Two ankle drives sit in a robot's shank, 100 and 162 mm below the knee axis, and their circuit boards and plugs stick out of the back. Design the cover for them. It lands on a flat face 4 mm behind the knee axis, shaped like a slot 68 mm wide with its end arcs centred on the drives. The drives, 60 mm across, stand 8 mm out of that face, and their plugs and wires reach 33 mm out. A 3 mm cable comes down the middle of the shank in a groove 12 mm wide, open to the rear, and comes out through the face about 62 mm below the knee. From 52 mm below the knee upward the shank steps out backward over the face, with a 7 mm fillet in the corner. There are M3 threads in the face 131 mm below the knee, 22 mm either side of the middle. When the leg folds, the knee rod sweeps past, 18.5 mm off the middle, and it can tilt 0.7 mm nearer. More than 17.8 mm off the middle, the cover must stay 60 mm below the knee at the face and 96 mm below it 36 mm further back. At full fold the thigh's two side plates, 64 mm apart, close over the cover's rear edges from about 24 mm behind the face, and the thigh's rear cover comes to about 40 mm behind it. Rental crews will knock it about. 200 a year.

The cover is a shell with 2 mm walls that follows the 68 mm slot outline and stands 38 mm deep, so about 3 mm stays free over the wires. Printing it in PA12 powder suits 200 a year, because a mould for this hollow shape with a hood would hardly pay. Nylon also bends under a knock where a brittle plastic would crack.

Both upper shoulders are cut at 45°, about 2 mm below the space that the knee rod needs. The middle stays full, and a hood 16 mm wide grows upward from it with a 12 mm channel inside for the cable. The cuts begin 17 mm off the middle. A middle as wide as the shank would reach 18 mm to each side, 0.2 mm too far, so a tilted knee rod would rub it when the leg is fully folded, and play in print and screws would add to that. At 17 mm, 0.8 mm stays free for that play. The narrower middle also brings the slanted wall nearer to the upper drive, so the cuts lie no lower than this: 0.8 mm stays free there, and with cuts 1 mm lower it would be only 0.1 mm.

The rear edge is rounded to 20 mm, so it slides off door frames and, with the leg folded, fits between the thigh's plates with about 0.8 mm to spare on each side. Two tabs, 3 mm thick, lie on the shank's face just inside the walls. The M3 screws reach them through holes in the back, which leaves the heads deep inside and out of harm's way, yet a straight key still gets to them.

The model, in CadQuery:

```python
"""Calf cover. Covers both ankle drives from behind; its hood takes the cable from the knee."""

import math
import cadquery as cq

CLEARANCE = {3: 3.4}
COUNTERBORE = {3: 6.2}
FACE_GAP = 0.5  # the output stands proud of the housing
CARRIER_T = 5
DRIVE_LENGTH = 2 + 7 + 15 + 3.5 + 15 + 2.5 + CARRIER_T  # lip, output bearing, gear, gap, stator, gap, carrier
WALL_T = 4.5  # a link's wall in front of the housing
CAP_H, CAP_WALL = 30, 2
SHANK_W = 36
SHANK_FRONT = -42
SHANK_BACK = 4
CALF_R = 34
ANKLE_DRIVES = (100, 162)  # below the knee
CALF_SCREW_X = 22
CALF_Z = -sum(ANKLE_DRIVES) / 2

depth = SHANK_FRONT + WALL_T - FACE_GAP + DRIVE_LENGTH + CAP_H - SHANK_BACK
top = CALF_R - ANKLE_DRIVES[0]


def calf_plane(y):
    return cq.Workplane("XZ", origin=(0, y, CALF_Z))


def calf_body(r, length, edge_r):
    return (
        calf_plane(SHANK_BACK)
        .slot2D(ANKLE_DRIVES[1] - ANKLE_DRIVES[0] + 2 * r, 2 * r, 90)
        .extrude(-length)
        .faces(">Y").edges().fillet(edge_r)
    )


def shoulders(body, wall):
    """Slanted, to let the knee rod pass when the leg is folded. They begin 1 mm inside the shank's width, so that a tilted rod passes too."""
    start = top + 8 - wall / math.sin(math.radians(45))
    for side in (-1, 1):
        wedge = (
            cq.Workplane("YZ", origin=(side * (SHANK_W / 2 - 1 - wall), 0, 0))
            .polyline([(0, start), (50, start - 50), (50, start)]).close()
            .extrude(side * CALF_R)
        )
        body = body.cut(wedge)
    return body


room = shoulders(calf_body(CALF_R - CAP_WALL, depth - CAP_WALL, 18), CAP_WALL)
cover = shoulders(calf_body(CALF_R, depth, 18 + CAP_WALL), 0)

hood = (
    cq.Workplane("YZ")
    .polyline([(SHANK_BACK, top - 14), (38, top - 14), (26, top + 8), (SHANK_BACK + 1, top + 8), (SHANK_BACK, top + 6.5)]).close()
    .extrude(8, both=True)
    .edges(cq.selectors.NearestToPointSelector((0, 26, top + 8))).fillet(10)
)
hood_room = (
    cq.Workplane("YZ")
    .polyline([(SHANK_BACK, top - 16), (36.5, top - 16), (25, top + 6), (SHANK_BACK, top + 6)]).close()
    .extrude(6, both=True)
    .edges(cq.selectors.NearestToPointSelector((0, 25, top + 6))).fillet(8)
)
cover = cover.union(hood).cut(room).cut(hood_room)

pads = (
    calf_plane(SHANK_BACK)
    .pushPoints([(side * (CALF_SCREW_X + 3), 0) for side in (-1, 1)])
    .rect(16, 9)
    .extrude(-3)
)
screws = calf_plane(SHANK_BACK + 3).pushPoints([(side * CALF_SCREW_X, 0) for side in (-1, 1)])
cover = (
    cover.union(pads)
    .cut(screws.circle(CLEARANCE[3] / 2).extrude(3, combine=False))
    .cut(screws.circle(COUNTERBORE[3] / 2).extrude(-depth, combine=False))
)

result = cover
```
